Please design the back half of a small robot's head. x is from the middle plane, y backward from mid-depth, h from the underside.

- Front shell: seam at y −4.5, outline 54 × 55.5, corners cut 5.3; its lip is 1.5 long and starts 1.05 inside the outline.
- Frame: bosses end at y 22.7, at (±20.1, 10.6) and (±13.6, 46.7), for 2 mm screws.
- Back face at y 26. USB-C at (−20.6, 38.4), plug body 12.35 × 6.5. microSD, 11 × 0.7, at (19.9, 37.5). Port plugs, 7 wide, at (±20, 18.6) and (20, 26.6). Button, 2.4 × 5, at (−20.6, 27.7), travel 0.8.
- Speaker, 18 × 13, at h 43.2.
- Touch panel, 25 × 21 × 1, flush on top from y 0.5; 50 N by hand.
- Arms on the seam at h 32.5, journal 11. Side light bars, 4 high, at h 19.
- Neck, 28 wide, swings out through floor and back, up to h 35.

30,000 a year; it comes off for service.

Most of this part is openings, so it is moulded: white ABS, 2 mm walls, drawn toward the back, where nearly all of them point.

Four screws hold it to the frame. Their heads sink into 4.2 mm recesses and clamp 1 mm of plastic on the bosses; inside, 6.6 mm cups thicken the wall round them. The neck's opening is 30 mm wide at the back and 33 at the seam, as the mould shuts along its edges.

The USB opening lies in a 1 mm deep recess, 12.6 × 6.7 mm, so that the plug's body can go in far enough. The card's slot has a lead-in and a scoop for two nails. The button sits in a dish as deep as its travel, so only a fingertip presses it. Six slots let the speaker out, and a rim locates it.

The touch panel is bonded into a 1 mm recess. The roof beneath it is then only 1 mm thick at the panel's edge, and must be tested at 50 N.

The part in build123d (millimetres):

```python
"""Rear shell."""

import functools
import math
from build123d import *

DRAFT, RIB_DRAFT = 1, 0.6  # degrees, on walls and on ribs, bosses and bores
SLOPE, RIB_SLOPE = math.tan(math.radians(DRAFT)), math.tan(math.radians(RIB_DRAFT))
SHUT_DRAFT = 3  # degrees, on edges along which the halves of a mould shut on each other
SHUT_SLOPE = math.tan(math.radians(SHUT_DRAFT))
FIT, PLAY = 0.1, 0.15  # a side: where a piece is located or turns in a bearing, and where it slides or floats
LARGE_CLEAR = 2.3
RECESS_D, CUP_D = 4.2, 6.6  # recess for a head, and the cup round it
HEAD_W = 54
HEAD_D = 52
HEAD_H = 55.5
WALL = 2
PANEL_T = 1
BEVEL, BEVEL_DEPTH, CORNER, CORNER_R, FACE_CORNER, FACE_CORNER_R, SOFT_R = 4.7, 5, 5.3, 3, 2.9, 4.2, 1.2
SEAM_Y = -4.5
GROOVE_H, GROOVE_DEPTH, GROOVE_END = 19, 1, 22.6
GROOVE_W = 0.7  # at the seam; it widens toward both ends for draft
PANEL_W, PANEL_Y, PANEL_GAP = 25, 0.5, 0.15
LIP_L, LIP_BREAK = 1.5, (16, 43)  # the lip stops beside the groove and the shoulder
SLOT_X, SLOT_Y, SLOT_H = 15, -19.2, 35.2  # opening for the neck, as wide as it is at the rear wall
BACK_Y = HEAD_D / 2
MID_H = HEAD_H / 2
SLOT_SEAM_X = SLOT_X + (BACK_Y - WALL - SEAM_Y) * SHUT_SLOPE
ARM_H = 32.5
SOCKET_D = 13.8
SOCKET_DEPTH = 0.9
ARM_JOURNAL_D = 11
RING_GAP = 1.4
ARM_FLANGE_T = 1.3
ARM_FLANGE_X = HEAD_W / 2 - WALL - RING_GAP - ARM_FLANGE_T
CHEEK_BOSS_X = 18.1
REAR_SCREWS = [(s * x, h) for x, h in ((20.1, 10.6), (13.6, 46.7)) for s in (1, -1)]
REAR_CUP_Y = 22.7
REAR_SEAT_Y = 23.7
THIN_BOARD = 0.8
USB_H, BUTTON_H, CARD_H, PORT_HS = 38.4, 27.7, 37.5, (18.6, 26.6)
TONGUE_W = 7.4
CARD_RISE, CARD_SLOT_W, CARD_SLOT_L, CARD_LIP_Y = 0.95, 1.2, 11.4, 23.2
BUTTON_W = 2.4
BUTTON_L = 5
BUTTON_FLANGE = 9.4
BUTTON_SEAT = 0.3
BUTTON_TRAVEL = 0.8
BUTTON_DISH = 6.6
SWITCH_H = 3.3
SPEAKER_W, SPEAKER_H, SPEAKER_AT = 18, 13, 43.2
GUIDE_FRONT = -17.7
GUIDE_REAR = 19.2
GUIDE_W = 4
CHANNEL_X = HEAD_W / 2 - GROOVE_DEPTH + 0.05  # the guide's channel breaks through the groove's floor
SIDE_X = CHEEK_BOSS_X + THIN_BOARD  # the side boards' outer face
CARD_X = SIDE_X + CARD_RISE
BUTTON_X = SIDE_X + SWITCH_H / 2
BUTTON_Y = BACK_Y - WALL + BUTTON_SEAT  # where the button's flange bears on the rear wall


def facing(y):
    """The plane across the head at y, drawn in x and height; it looks toward -y."""
    return Plane.XZ.offset(-y)


def drafted(y):
    """How far the head's sides have come in at y."""
    return abs(y - SEAM_Y) * SLOPE


def octagon(y, half_w, half_h, corner, r):
    with BuildSketch(facing(y)) as section:
        with Locations((0, MID_H)):
            Rectangle(2 * half_w, 2 * half_h)
        chamfer(section.vertices(), corner)
        fillet(section.vertices(), r)
    return section.sketch


def head_section(y, inset):
    """The head's outline at y, taken inset."""
    return octagon(y, HEAD_W / 2 - inset, MID_H - inset, CORNER - (2 - math.sqrt(2)) * inset, max(CORNER_R - inset, 0.6))


@functools.cache
def head_body(way, inset=0.0, end=None):
    """The front (way -1) or rear (way 1) half of the bevelled cube, or the room that lies inset within it and ends at y = end."""
    mitre = inset * math.tan(math.radians(22.5))
    knee, face = way * (BACK_Y - BEVEL_DEPTH - mitre), way * (BACK_Y - inset)
    past = 2 * bool(inset)
    with BuildPart() as body:
        loft([head_section(SEAM_Y - way * past, inset - past * SLOPE), head_section(knee, inset + drafted(knee)),
              octagon(face, HEAD_W / 2 - BEVEL - mitre, MID_H - BEVEL - mitre, FACE_CORNER, FACE_CORNER_R)], ruled=True)
        if not inset:
            fillet([e for e in body.edges() if any(abs(e.center().Y - y) < 0.01 for y in (knee, face))], SOFT_R)
        if end is not None:
            split(bisect_by=facing(end), keep=Keep.TOP if way > 0 else Keep.BOTTOM)
    return body.part


def lip_band(inset, length, grow):
    """The step along the seam, over the top and round the lower corners."""
    with BuildPart() as band:
        loft([head_section(SEAM_Y, inset), head_section(SEAM_Y + length, inset + 0.05)], ruled=True)
        with Locations((0, SEAM_Y, sum(LIP_BREAK) / 2)):
            Box(2 * HEAD_W, 4 * LIP_L, LIP_BREAK[1] - LIP_BREAK[0] - 2 * grow, mode=Mode.SUBTRACT)
    return band.part


def neck_opening(way):
    """The neck passes through the underside and the back; the opening is widest at the seam."""
    end = SLOT_Y if way < 0 else BACK_Y + 1
    wide, narrow = SLOT_SEAM_X, SLOT_SEAM_X - abs(end - SEAM_Y) * SHUT_SLOPE
    with BuildPart() as opening:
        with BuildSketch(Plane.XY.offset(-WALL)) as plan:
            Polygon((-wide, SEAM_Y), (wide, SEAM_Y), (narrow, end), (-narrow, end), align=None)
            if way < 0:
                fillet(plan.vertices().group_by(Axis.Y)[0], 6)
        extrude(amount=WALL + (SLOT_H if way > 0 else WALL + 1), dir=(0, 0, 1))
    return opening.part


def shoulder_seats():
    """Both shoulders' bores and their shallow sockets."""
    floor = HEAD_W / 2 - SOCKET_DEPTH
    with BuildPart() as seats:
        with BuildSketch(Plane.XY.offset(ARM_H)):
            with Locations((0, SEAM_Y)):
                Polygon((ARM_FLANGE_X, 0), (HEAD_W / 2 + 1, 0), (HEAD_W / 2 + 1, SOCKET_D / 2), (floor, SOCKET_D / 2), (floor, ARM_JOURNAL_D / 2 + PLAY),
                        (ARM_FLANGE_X, ARM_JOURNAL_D / 2 + PLAY), align=None)
            mirror(about=Plane.YZ)
        revolve(axis=Axis((0, SEAM_Y, ARM_H), (1, 0, 0)))
    return seats.part


def side_grooves(way):
    """The groove along each side; it runs over the bevel and ends round, short of the flat face."""
    knee, face, floor = way * (BACK_Y - BEVEL_DEPTH - 0.3), way * BACK_Y, HEAD_W / 2 - GROOVE_DEPTH
    run = (GROOVE_END - 1, face - way * (GROOVE_DEPTH * math.sqrt(2) + GROOVE_END - 1 - HEAD_W / 2 + BEVEL))
    with BuildPart() as grooves:
        with BuildSketch(Plane.XY.offset(GROOVE_H)):
            Polygon((floor, SEAM_Y), (floor - drafted(knee), knee), run, (run[0], face + way), (HEAD_W, face + way), (HEAD_W, SEAM_Y), align=None)
        extrude(amount=GROOVE_W, both=True)
        with BuildSketch(facing(SEAM_Y)):
            with Locations((GROOVE_END + 5.2, GROOVE_H)):
                SlotOverall(10, GROOVE_W)
        extrude(amount=-way * (abs(face - SEAM_Y) + 1), taper=-RIB_DRAFT, mode=Mode.INTERSECT)
        mirror(about=Plane.YZ)
    return grooves.part


def guide_channels(way):
    """Inside each side wall, the room for a light guide."""
    end = GUIDE_FRONT - 0.2 if way < 0 else GUIDE_REAR + 0.2
    with BuildPart() as channels:
        with BuildSketch(facing(end)):
            with Locations((0, GROOVE_H)):
                Rectangle(2 * (CHANNEL_X - drafted(end)), GUIDE_W + 2 * FIT)
        extrude(amount=end - SEAM_Y, taper=-DRAFT)
    return channels.part


def top_plane(y, depth=0.0):
    """The rear shell's top at y, or a plane that depth below it."""
    return Plane((0, y, HEAD_H - drafted(y) - depth), x_dir=(1, 0, 0), z_dir=(0, SLOPE, 1))


def panel_outline(grow, length):
    half = PANEL_W / 2 + grow
    with BuildSketch() as outline:
        Polygon((-half, -grow), (half, -grow), (half + length * RIB_SLOPE, length), (-half - length * RIB_SLOPE, length), align=None)
        fillet(outline.vertices().group_by(Axis.Y)[0], 0.6 + grow)
    return outline.sketch


def screw_recesses():
    with BuildPart() as recesses:
        with BuildSketch(facing(REAR_SEAT_Y)):
            with Locations(*REAR_SCREWS):
                Circle(RECESS_D / 2)
        extrude(amount=REAR_SEAT_Y - BACK_Y - 1, taper=-DRAFT)
    return recesses.part


inner_y = BACK_Y - WALL
with BuildPart() as shell:
    add(head_body(1))
    add(head_body(1, WALL), mode=Mode.SUBTRACT)
    add(lip_band(WALL / 2 - 0.05, LIP_L + 0.2, 0.2), mode=Mode.SUBTRACT)
    with BuildPart(mode=Mode.PRIVATE) as inside:
        with BuildSketch(facing(REAR_CUP_Y)):  # cups for the screws
            with Locations(*REAR_SCREWS):
                Circle(CUP_D / 2)
        extrude(amount=REAR_CUP_Y - inner_y - 0.4, taper=-DRAFT)
        with BuildSketch(facing(inner_y - 1)):  # rim round the speaker
            with Locations((0, SPEAKER_AT)):
                Rectangle(SPEAKER_W + 3.6, SPEAKER_H + 2.6)
        extrude(amount=-1.4)
        with BuildSketch(facing(CARD_LIP_Y)):  # lip that leads the card on to its socket
            with Locations((CARD_X + CARD_SLOT_W / 2, CARD_H)):
                Rectangle(2 * WALL, CARD_SLOT_L, align=(Align.MIN, Align.CENTER))
        extrude(amount=CARD_LIP_Y - inner_y - 0.4)
        add(head_body(1, WALL - 0.5), mode=Mode.INTERSECT)
    add(inside.part)
    with BuildSketch(facing(inner_y)):  # seat of the speaker
        with Locations((0, SPEAKER_AT)):
            RectangleRounded(SPEAKER_W + 4 * FIT, SPEAKER_H + 4 * FIT, 1.1)
    extrude(amount=3, mode=Mode.SUBTRACT)
    with BuildSketch(facing(BUTTON_Y)):  # seat of the button's flange
        with Locations((-BUTTON_X, BUTTON_H)):
            Rectangle(BUTTON_W + 2 * PLAY, BUTTON_FLANGE + 2 * PLAY)
    extrude(amount=3, mode=Mode.SUBTRACT)
    with BuildSketch(facing(BACK_Y)):
        with Locations((0, SPEAKER_AT)), GridLocations(2.6, 1, 6, 1):
            SlotOverall(SPEAKER_H - 4, 1.3, rotation=90)
        with Locations(*REAR_SCREWS):
            Circle(LARGE_CLEAR / 2)
        with Locations((-BUTTON_X, BUTTON_H)):
            RectangleRounded(BUTTON_W + 2 * PLAY, BUTTON_L + 2 * PLAY, 0.9)
        with Locations((-SIDE_X - 1.65, USB_H)):  # USB Type-C receptacle, 8.94 x 3.26
            RectangleRounded(3.7, 9.4, 0.6)
        with Locations((CARD_X, CARD_H)):  # microSD card, 11 x 0.7
            RectangleRounded(CARD_SLOT_W, CARD_SLOT_L, 0.2)
        for side, ports in ((-1, PORT_HS[:1]), (1, PORT_HS)):  # JST SH sockets of 4 ways on their tongues; an eared plug is 7 wide
            with Locations((side * (SIDE_X + 1.1), sum(ports) / len(ports))):
                RectangleRounded(4.2, ports[-1] - ports[0] + TONGUE_W + 4 * FIT, 0.3)
    extrude(amount=BEVEL_DEPTH, mode=Mode.SUBTRACT)
    with BuildSketch(facing(BACK_Y)):  # room for a USB Type-C plug's overmould, 12.35 x 6.5, and for two nails to pinch the card
        with Locations((-SIDE_X - 1.65, USB_H)):
            RectangleRounded(6.7, 12.6, 2)
        with Locations((CARD_X + 0.4, CARD_H)):
            RectangleRounded(8, 9, 2)
    extrude(amount=WALL / 2, mode=Mode.SUBTRACT)
    with BuildSketch(facing(BACK_Y)):  # lead-in of the card's slot
        with Locations((CARD_X, CARD_H)):
            RectangleRounded(CARD_SLOT_W + 1.4, CARD_SLOT_L + 1.4, 0.9)
    extrude(amount=1.4, taper=26, mode=Mode.SUBTRACT)
    with BuildSketch(facing(BACK_Y)):  # dish in which the button lies flush, so that only a fingertip presses it
        with Locations((-BUTTON_X, BUTTON_H)):
            RectangleRounded(BUTTON_DISH, BUTTON_DISH, 2)
    extrude(amount=BUTTON_TRAVEL, mode=Mode.SUBTRACT)
    extrude(top_plane(PANEL_Y, PANEL_T) * panel_outline(PANEL_GAP, BACK_Y), amount=2 * PANEL_T, mode=Mode.SUBTRACT)
    for cut in (screw_recesses(), shoulder_seats(), side_grooves(1), guide_channels(1), neck_opening(1)):
        add(cut, mode=Mode.SUBTRACT)

result = shell.part
```
